The left end of a plate shear's moving beam needs a plate that carries its guides, 60 a year. With y rearward from the cut line and z up from the floor at the top of the 175 mm stroke, it joins a main plate's end (y 3 to 63, z 859 to 1350), 115 mm from the frame's wall, and carries three liners, 80 × 200 × 10 mm with M6 at ±29 and ±70, middles 50 mm out from the main plate's end, faces at y 27 and 203 looking rearward (mid-height 997 and 1605) and at y 3 looking forward (1345). An 80 mm roller at (67, 910) presses on the lowest with 82 kN, a thrust shoe's socket (spigot 30 × 20 mm) at (47, 1515) takes 11.5 kN endways and is greased from (110, 1515), and the plate must leave 25 mm for a finger at the table's rear edge (y −27, z 730).

The lower roller fixes the leg's rear face at y 17, so the leg gains its depth forward, to y −45. Below z 955 it tapers back to y 0, and at the bottom of the stroke it passes 27 mm behind the table's edge.

Above z 1140 the plate widens rearward, up to 180 mm between the front and upper liner seats. That step ends its stroke at z 965, 15 mm above the roller.

A thickness of 90 mm takes the 80 mm liners and, beside the lowest, a land 9 mm wide and 4 high for the weld to the main plate.

The socket's bore is 25 mm deep, which leaves 5 mm under the spigot for grease. Two 5 mm drillings lead there from an M6 nipple thread at (110, 1515). The second is drilled in from the front edge at y 13, and its M6 mouth there must be plugged, or the grease runs out.

The plate is flame cut from S235 and welded on. The liner seats are milled afterwards, so that welding cannot tilt them.

The model, in build123d:

```python
"""Left end plate. x = 0 lies on the main plate's end, and -x points to the frame's wall."""

import math
from build123d import *

X = Vector(1, 0, 0)
Y = Vector(0, 1, 0)
SIDES = (-1, 1)  # left, right


def corners(a, b, centre=(0, 0)):
    """The four places at plus and minus a and b from a centre."""
    return [(centre[0] + i * a, centre[1] + j * b) for i in SIDES for j in SIDES]


PEEP = (110, 1515)
RAKE_UP = 42
BEAM_HALF = 1335
BEAM_FRONT = 3
END_LOW, END_TOP, END_WAIST, END_SHOULDER = 897, 1710, (130, 1140), 1300  # outline of the left end plate
END_HEEL, END_BELLY, END_BELLY_ZS, END_TAPER, END_R = (0, 920), -45, (955, 1160), 40, 20  # the heel passes the table's end at over 25
END_T, END_DROP = 90, {-1: 0, 1: RAKE_UP}  # both end plates are level at the largest rake
WELD_LAND = (9, 4)  # width and height of the strip left beside the lower liner's seat, which carries the rear weld to the main plate
GUIDE_X = 1385
LINER_L = 200
LINER_T = 10
LINER_SCREWS = corners(29, 70)
LINER_TAP = 13
EYE_Z = 1515
SHOE_Y = 47
SHOE_SPIGOT = 30
SHOE_SEAT = 25
GREASE_D, NIPPLE_TAP = 5, 8  # grease drillings, and the depth of a nipple's M6 thread
LOW_ROLLER = (67, 910)
LOW_ROLLER_D = 80
ECC = (265, 1515)
THROW = 3
UP_ROLLER_D = 130
PRESS_Z = 1260
LOW_FACE, UP_FACE = LOW_ROLLER[0] - LOW_ROLLER_D / 2, ECC[0] + THROW - UP_ROLLER_D / 2
LINERS = [(LOW_FACE, 997, 1), (UP_FACE, 1605, 1), (BEAM_FRONT, PRESS_Z + 85, -1)]  # face, middle height on the left, the way it looks
PITCH = {3: 0.5, 4: 0.7, 5: 0.8, 6: 1, 8: 1.25, 10: 1.5, 12: 1.75, 16: 2, 20: 2.5}
UPRIGHT = (Align.CENTER, Align.CENTER, Align.MIN)
CUT = Mode.SUBTRACT


def toward(at, way, across=None):
    """A place whose z points along way, and its x along across."""
    way = Vector(way).normalized()
    across = across or (Y if abs(way.X) > 0.9 else X - way * way.X)
    return Plane(at, x_dir=across, z_dir=way).location


def outline(plane, points):
    """A closed sketch through points (u, v); a third number rounds that corner."""
    spots, turns = [Vector(*p[:2]) for p in points], []
    for k, p in enumerate(points):
        here = spots[k]
        back, on = (spots[k - 1] - here).normalized(), (spots[(k + 1) % len(spots)] - here).normalized()
        if len(p) == 3:
            half = math.radians(back.get_angle(on)) / 2
            reach = p[2] / math.tan(half)
            turns.append((here + back * reach, here + (back + on).normalized() * (p[2] / math.sin(half) - p[2]), here + on * reach))
        else:
            turns.append((here,))
    with BuildSketch(plane) as sketch:
        with BuildLine():
            for k, turn in enumerate(turns):
                if (turn[0] - turns[k - 1][-1]).length > 1e-6:
                    Line(turns[k - 1][-1], turn[0])
                if len(turn) == 3:
                    ThreePointArc(*turn)
        make_face()
    return sketch.sketch


def along_x(points, start, end, mode=Mode.ADD):
    """Extrudes a section drawn in y and z."""
    extrude(outline(Plane.YZ.offset(min(start, end)), points), abs(end - start), dir=X, mode=mode)


def slab(xs, ys, zs, mode=Mode.ADD):
    """A box between two values on each axis."""
    with Locations(tuple(sum(pair) / 2 for pair in (xs, ys, zs))):
        Box(*(abs(b - a) for a, b in (xs, ys, zs)), mode=mode)


def span(size, middle=0):
    return middle - size / 2, middle + size / 2


def boss(places, way, diameter, length, mode=Mode.ADD):
    with Locations(*[toward(at, way) for at in places]):
        Cylinder(diameter / 2, length, align=UPRIGHT, mode=mode)


def drill(places, way, diameter, depth):
    boss(places, way, diameter, depth, CUT)


def tap(places, way, size, depth, blind=True):
    """Tapped holes, plain at the thread's diameter; the core hole of a blind one runs three pitches on."""
    drill(places, way, size, depth)
    if blind:
        drill(places, way, round(size - PITCH[size] + 0.01, 1), depth + 3 * PITCH[size])


def on_front(y, places, centre=(0, 0)):
    return [(centre[0] + x, y, centre[1] + z) for x, z in places]


SHOE_FEED_X = END_T - SHOE_SEAT + 1
side = -1

low, up, front, drop = LOW_FACE - LINER_T, UP_FACE - LINER_T, BEAM_FRONT + LINER_T, END_DROP[side]
under, over = END_BELLY_ZS
shape = [(END_HEEL[0], END_LOW), (low, END_LOW), (low, END_WAIST[1], END_R), END_WAIST, (up, END_SHOULDER), (up, END_TOP), (front, END_TOP),
         (front, over + END_TAPER, END_R), (END_BELLY, over), (END_BELLY, under), END_HEEL]
with BuildPart() as plate:
    along_x([(y, z - drop, *rest) for y, z, *rest in shape], 0, side * END_T)
    slab((0, side * WELD_LAND[0]), (low, low + WELD_LAND[1]), span(LINER_L, LINERS[0][1] - drop))
    for face, middle, way in LINERS:
        tap(on_front(face - way * LINER_T, LINER_SCREWS, (side * (GUIDE_X - BEAM_HALF), middle - drop)), Y * -way, 6, LINER_TAP)
    drill([(side * END_T, SHOE_Y, EYE_Z)], X * -side, SHOE_SPIGOT, SHOE_SEAT)
    # from the nipple in the outer face, grease reaches the room under the socket's spigot; a plug shuts the second drilling's mouth
    tap([(side * END_T, *PEEP)], X * -side, 6, NIPPLE_TAP, blind=False)
    drill([(side * END_T, *PEEP)], X * -side, GREASE_D, SHOE_SEAT + 3)
    tap([(side * SHOE_FEED_X, front, EYE_Z)], Y, 6, NIPPLE_TAP, blind=False)
    drill([(side * SHOE_FEED_X, front, EYE_Z)], Y, GREASE_D, PEEP[0] + 3 - front)

result = plate.part
```
